A small robot arm's body needs its left side wall, 3,000 a year, to join floor, deck and control panel and give access to the controller. Take x from the arm's turning axis rearwards and heights from the floor's top. Floor and deck, both 3 mm thick and 25 mm apart, have 20.2 x 3.2 mm slots at x = 47; the floor has 3.2 mm holes at x = 5 and 118, the deck one at x = 5. The 3 mm panel rises forwards at 30° from x = 124.5, height 25. Its 3.2 mm hole is 13.8 mm up the slope, with 5.2 x 3.2 mm slots 8.3 mm to either side, and a thumb presses it squarely with 30 N. The controller's edge is 13 mm inside the wall, its top face 11.6 mm up. A USB-C plug 12 mm wide enters with its centre between x = 35 and 57, and a 10 mm power plug at x = 80.5, height 18.1.

The thumb's 30 N runs down in the plane of the wall, where even thin sheet is stiff, so I laser cut it from 3 mm acrylic. The top edge rises at the rear into a 28.5 mm seat at 30°, and the panel bears along it.

Tabs locate all three neighbours. Four slots, each crossed by a 5.7 x 2.6 mm pocket, hold M3 nuts 2.5 mm from the edge. An M3 x 10 screw through a 3 mm plate reaches 7 mm into the 8 mm slot.

The USB socket is too far inside for its plug to stop at the wall, so the plug's body must pass through. A 34.5 x 18 mm window covers the whole range of positions. The power plug's hole is 12.4 mm across and centred 0.8 mm below the plug. That leaves 1.5 mm of material under the deck, where a centred hole would leave 0.7, and the plug still clears by 0.4 mm.

The model, in FreeCAD:

```python
"""Left wall."""

import math

import FreeCAD as App
import Part
from FreeCAD import Vector

T = 3
LEAD_IN = 0.5  # radius on the corners of tabs
M3_HOLE = 3.2
NUT_SEAT = 2.5  # from a plate's edge to its captive nut
NUT_POCKET_W, NUT_POCKET_H = 5.7, 2.6  # ISO 4032 M3
SCREW_SLOT_DEPTH = 8
WALL_H = 25
WALL_X0 = -7.5
WALL_X1 = 124.5
WALL_TAB_X, WALL_TAB_L = 47, 20
WALL_SCREW_XS = (5, 118)
USB_WINDOW_X, USB_WINDOW_L, USB_WINDOW_H = 46.2, 34.5, 18
PLUG_HOLE_X, PLUG_HOLE_Z = 80.5, 17.3
PLUG_HOLE_D = 12.4  # leaves a web under the deck
PANEL_TILT = 30
SEAT_L, SEAT_FOOT_X, PANEL_UP_SEAT = 28.5, 92, 13.8
PANEL_TAB_AT, PANEL_TAB_L = 8.3, 5
SIDES = (-1, 1)


def polar(radius, degrees):
    angle = math.radians(degrees)
    return Vector(radius * math.cos(angle), radius * math.sin(angle), 0)


def place(x, y, degrees=0):
    return App.Placement(Vector(x, y, 0), App.Rotation(Vector(0, 0, 1), degrees))


def upright_edges(shape):
    """The edges that run through the thickness of a plate."""
    return [e for e in shape.Edges if abs(e.CenterOfMass.z - T / 2) < 1e-4]


def rounded_plate(length, width, radius):
    """A plate centred on the origin in x and y, with rounded corners."""
    plate = Part.makeBox(length, width, T, Vector(-length / 2, -width / 2, 0))
    return plate.makeFillet(radius, upright_edges(plate))


def nut_slot():
    """A screw slot crossed by a nut pocket, running in from an edge along +y."""
    slot = Part.makeBox(M3_HOLE, SCREW_SLOT_DEPTH, T, Vector(-M3_HOLE / 2, 0, 0))
    pocket = rounded_plate(NUT_POCKET_W, NUT_POCKET_H, 0.2)
    pocket.translate(Vector(0, NUT_SEAT + NUT_POCKET_H / 2, 0))
    return slot.fuse(pocket).removeSplitter()


def side_wall():
    """Plate of a side wall: x as in the product, y up from the base."""
    corner = Vector(WALL_X1, WALL_H, 0)
    seat_top = corner + polar(SEAT_L, 180 - PANEL_TILT)
    panel_seat = place(corner.x, corner.y, 180 - PANEL_TILT) * place(PANEL_UP_SEAT, 0)

    outline = Part.makePolygon([
        Vector(WALL_X0, 0, 0),
        Vector(WALL_X1, 0, 0),
        corner,
        seat_top,
        Vector(SEAT_FOOT_X, WALL_H, 0),
        Vector(WALL_X0, WALL_H, 0),
        Vector(WALL_X0, 0, 0),
    ])
    wall = Part.Face(outline).extrude(Vector(0, 0, T))
    wall = wall.makeFillet(1, [
        e for e in upright_edges(wall)
        if abs(e.CenterOfMass.x - WALL_X0) < 1e-4 or abs(e.CenterOfMass.y - seat_top.y) < 1e-4
    ])

    tabs = [rounded_plate(WALL_TAB_L, WALL_H + 2 * T, LEAD_IN).translated(Vector(WALL_TAB_X, WALL_H / 2, 0))]
    panel_tab = rounded_plate(PANEL_TAB_L, 2 * T, LEAD_IN)
    for s in SIDES:
        tabs.append(panel_tab.transformed((panel_seat * place(s * PANEL_TAB_AT, 0)).toMatrix()))
    wall = wall.fuse(tabs).removeSplitter()

    slot = nut_slot()
    slot_places = [place(x, 0) for x in WALL_SCREW_XS]
    slot_places += [place(WALL_SCREW_XS[0], WALL_H, 180), panel_seat]
    return wall.cut([slot.transformed(p.toMatrix()) for p in slot_places])


usb_window = rounded_plate(USB_WINDOW_L, USB_WINDOW_H, 0.5)
usb_window.translate(Vector(USB_WINDOW_X, WALL_H / 2, 0))
plug_hole = Part.makeCylinder(PLUG_HOLE_D / 2, T, Vector(PLUG_HOLE_X, PLUG_HOLE_Z, 0))

result = side_wall().cut([usb_window, plug_hole]).removeSplitter()
Part.show(result)
```
